Design the piece that ties a shuttle carriage to its toothed belt and also stops the carriage exactly under a microscope's objective.

Measure from the carriage's underside and front edge. The carriage has two M2.5 countersunk holes, 7 mm apart, 3.5 mm behind the edge. The belt is endless and already tight when the clamp goes on. It has a 2 mm pitch, is 6 mm wide, and its back is 0.63 mm thick. Its middle runs 5.5 mm below the underside. The strand to grip has its teeth facing forward, their roots 7.7 mm in front of the edge; the other strand runs 9.7 mm further forward.

At one end of the stroke the clamp meets a hardened 4 mm pin, 12.5 mm in front of the edge, with the pin's axis 10 mm from the clamp's centre. A stalled motor pushes with 24 N. A fixed floor lies 10.5 mm below the underside. Clean room; 100 a year.

The belt has no free end, so it cannot be threaded through a hole. The clamp gets a slot open at the bottom and is lowered over the tight strand. The slot is 0.8 mm wide for the 0.63 mm back.

Seven grooves at 2 mm pitch in the front jaw take the teeth. At stall each carries 24 / 7 = 3.4 N, so the grip does not rely on friction. A nylon-tipped M3 screw from behind presses the belt into the grooves without cutting it. Its thread runs out into a relief behind the belt, so the tap never reaches the grooved jaw.

The block is 16 mm long, which puts its end face against the pin at the right place. It is 9 mm high and clears the floor by 1.5 mm. The rear part, under the carriage, is only 4 mm thick: enough thread for the two M2.5 screws, and the key for the belt screw passes below it.

I mill it from 6061-T6.

CAD program (OpenSCAD, mm):

```openscad
// Belt clamp. Its origin is on the carriage's underside, midway between the two M2.5 screws,
// 3.5 mm behind the front edge; x runs along the belt, y to the rear, z up.
// BELT_Y, CLAMP_AT and the levels ending in _Z or _TOP are places in the whole stage; PINCH_Z is the clamp's own.

$fn = 96;
eps = 0.01;

BASE_Z = 29;
BASE_T = 13;
MID_T = 9;
TOP_T = 11;
DECK_T = 6;
GAP = 1;
MID_Z = BASE_Z + BASE_T + GAP;
TOP_Z = MID_Z + MID_T + GAP;
DECK_Z = TOP_Z + TOP_T;
DECK_TOP = DECK_Z + DECK_T;
RUNNER_H = 9;
CARRIAGE_Z = DECK_TOP + RUNNER_H;
BELT_Y = -74;
BELT_Z = DECK_TOP + 3.5;
BELT_W = 6;
BELT_PITCH = 2;
WHEEL_D = 9.68;
CLAMP_AT = [99, -58];
CLAMP_L = 16;
CLAMP_Y = [-17.5, 4];
CLAMP_H = 9;
CLAMP_STEP = [-3.5, 4];
CLAMP_SCREWS = [[-3.5, 0], [3.5, 0]];
CLAMP_SLOT = 0.8;
CLAMP_THROAT = BELT_Z + BELT_W / 2 + 0.3 - CARRIAGE_Z;
CLAMP_JAW = BELT_Y + WHEEL_D / 2 - CLAMP_AT[1];
TOOTH_D = 1.3;
CLAMP_TEETH = [for (k = [-3:3]) [k * BELT_PITCH, CLAMP_JAW - 0.15]];
PINCH_Z = -6;
PINCH_RELIEF = [[-2.5, CLAMP_JAW + 0.1], [2.5, CLAMP_JAW + 3]];  // the set screw's tap runs out short of the grooved jaw
PINCH_R = 1.1;

module rounded(corners, radius) {
    offset(r = radius) offset(delta = -radius)
        translate(corners[0]) square(corners[1] - corners[0]);
}

module body() {
    translate([-CLAMP_L / 2, CLAMP_Y[0], -CLAMP_STEP[1]])
        cube([CLAMP_L, CLAMP_Y[1] - CLAMP_Y[0], CLAMP_STEP[1]]);
    translate([-CLAMP_L / 2, CLAMP_Y[0], -CLAMP_H])
        cube([CLAMP_L, CLAMP_STEP[0] - CLAMP_Y[0], CLAMP_H]);
}

module belt_slot() {
    translate([0, 0, -CLAMP_H - eps])
        linear_extrude(CLAMP_H + CLAMP_THROAT + eps) {
            translate([-CLAMP_L / 2 - eps, CLAMP_JAW])
                square([CLAMP_L + 2 * eps, CLAMP_SLOT]);
            // grooves take the belt's teeth
            for (p = CLAMP_TEETH)
                translate(p) circle(d = TOOTH_D);
        }
}

difference() {
    body();
    belt_slot();
    for (p = CLAMP_SCREWS)
        translate([p[0], p[1], -CLAMP_STEP[1] - eps])
            cylinder(r = 2.5 / 2, h = CLAMP_STEP[1] + 2 * eps);
    translate([0, 0, CLAMP_THROAT - 1 - CLAMP_H])
        linear_extrude(CLAMP_H) rounded(PINCH_RELIEF, PINCH_R);
    // a nylon-tipped screw presses the belt into the grooves
    translate([0, CLAMP_STEP[0] + eps, PINCH_Z])
        rotate([90, 0, 0])
            cylinder(d = 3, h = CLAMP_STEP[0] - CLAMP_JAW - 2 + eps);
}
```
